A rover's drives each end in a 104 mm drum. This ring closes the motor, carries the rotor's rear bearing and holds the brake. Heights z run from the motor housing's end face toward the lid.

- Motor housing: bore 86, 4 deep, below z = 0; twelve M3 threads on a 96 circle, first at 0°.
- Windings end at z = −7.
- Bearing 20 × 32 × 7, from z = −6; it must not be squeezed endwise.
- Brake 60 × 19, seated at z = 4, with three M3 screws on a 53 circle at 60°, 180° and 300°. Torque 2 N m.
- The brake's release lever, at 45° and z = 15, is pushed inward from radius 41.5 by an M6 × 10 screw that otherwise lies flush.
- Next ring: seated at z = 24, spigot 85.96 × 2.
- Motor plug, 11.9 × 5.2, passes at radius 35, 240°.
- Dry, dusty surroundings; 24 a year.

Nearly every surface is round about the rotor's axis, so I turn the ring from 6061 bar and anodise it. Bearing seat and spigot are cut in one chucking, which keeps the rotor central in its stator.

A floor from z = −2 to 4 carries the brake. Its 6 mm give the M3 screws two diameters of thread; at 2 N m each sees only 2 / 0.0265 / 3 = 25 N. The bearing sits in a 40 mm boss that stops 1 mm short of the windings' level. A 29 mm lip holds its outer ring, with 0.2 mm of end float so that it is never squeezed.

The wall is 9 mm thick. That takes the twelve 3.4 mm screw holes and gives the M6 release screw a full thread, midway between two of them. A 15 × 8 slot in the floor passes the motor's plug. A 2.5 mm hole vents each tie screw's bore.

CAD program (build123d, mm):

```python
"""Brake ring."""

import math
from collections import namedtuple
from build123d import *

EDGE = 0.5  # lead-in chamfer
PILOT_PLAY = 0.04
CLEAR = {3: 3.4, 4: 4.5, 5: 5.5, 6: 6.6, 8: 9.0}
DRUM_D, TIE_PCD, TIES = 104, 96, 12
BRAKE_RING_TOP = 24
RING_BORE = 86
SPIGOT = 2
RING_PILOT = RING_BORE - PILOT_PLAY
VENT_D = 2.5
VENT_Z = 21.5
Bearing = namedtuple("Bearing", "bore outside width")
ROTOR_BEARING = Bearing(20, 32, 7)  # 6804-2RS
ROTOR_BEARING_Z = -6
ROTOR_LIP = 29
ROTOR_FLOAT = 0.2
BRAKE_Z = 4
BRAKE_PCD = 53
RELEASE_ANGLE = 45
RELEASE_Z = 15
RELEASE_SCREW_L = 10
TRIO_ANGLE = 60
LEAD_R = 35
LEAD_SLOT = (15, 8)
MOTOR_LEAD_ANGLE = 240
MAGNET_BORE = 40
UP = (0, 0, 1)
HANGING = (Align.CENTER, Align.CENTER, Align.MAX)


def polar(r, angle):
    return r * math.cos(math.radians(angle)), r * math.sin(math.radians(angle))


def circle(pcd, count, start=0):
    return [polar(pcd / 2, start + 360 * k / count) for k in range(count)]


def above(z, points=((0, 0),)):
    """Places on a face that looks toward +z."""
    return [Pos(x, y, z) for x, y in points]


def frame(origin, x_dir, z_dir):
    return Plane(origin, x_dir, z_dir).location


def drill(places, d, depth):
    with Locations(*places):
        Cylinder(d / 2, depth, align=HANGING, mode=Mode.SUBTRACT)


def stepped(outside, inside=None, edge=EDGE):
    """Half section of a turned piece, with its edges broken. outside and inside run: z, diameter, z, diameter, ..., z."""
    def stairs(row):
        return [(row[k] / 2, row[k + side]) for k in range(1, len(row), 2) for side in (-1, 1)]

    corners = [Vector(r, z) for r, z in stairs(outside) + stairs(inside or (outside[0], 0, outside[-1]))[::-1]]
    points = []
    for before, corner, after in zip(corners[-1:] + corners, corners, corners[1:] + corners[:1]):
        come, go = corner - before, after - corner
        outward = come.cross(go).Z > 0 and corner.X > 0
        if outward and min(come.length, go.length) < 0.1:  # a step of hundredths is a ramp
            points.append(corner + go.normalized() if come.length < go.length else corner - come.normalized())
        elif outward:
            size = edge if min(come.length, go.length) > 2.5 * edge else 0.2
            points += [corner - come.normalized() * size, corner + go.normalized() * size]
        else:
            points.append(corner)
    return Face(Wire.make_polygon([(p.X, 0, p.Y) for p in points]))


TIE_HOLES = circle(TIE_PCD, TIES)
BRAKE_HOLES = circle(BRAKE_PCD, 3, TRIO_ANGLE)
VENTS = [frame((x, y, VENT_Z), UP, (x, y, 0)) for x, y in circle(DRUM_D, TIES)]
RELEASE = Rot(0, 0, RELEASE_ANGLE) * frame((DRUM_D / 2, 0, RELEASE_Z), UP, (1, 0, 0))

with BuildPart() as ring:
    revolve(stepped((ROTOR_BEARING_Z, MAGNET_BORE, -SPIGOT, RING_PILOT, 0, DRUM_D, BRAKE_RING_TOP),
                    (ROTOR_BEARING_Z, ROTOR_BEARING.outside, ROTOR_BEARING_Z + ROTOR_BEARING.width + ROTOR_FLOAT, ROTOR_LIP, BRAKE_Z, RING_BORE, BRAKE_RING_TOP)), Axis.Z)
    drill(above(BRAKE_RING_TOP, TIE_HOLES), CLEAR[3], BRAKE_RING_TOP)
    drill(above(BRAKE_Z, BRAKE_HOLES), 3, BRAKE_Z + SPIGOT)  # M3
    drill(VENTS, VENT_D, (DRUM_D - TIE_PCD) / 2)  # each tie screw's bore is vented
    drill([RELEASE], 6, RELEASE_SCREW_L)  # M6, for the screw that opens the brake by hand
    with BuildSketch(Plane.XY.offset(BRAKE_Z)):
        with PolarLocations(LEAD_R, 1, MOTOR_LEAD_ANGLE):
            SlotOverall(*LEAD_SLOT, rotation=90)  # way of the motor's lead and its plug
    extrude(amount=-BRAKE_Z - SPIGOT, mode=Mode.SUBTRACT)

result = ring.part
```
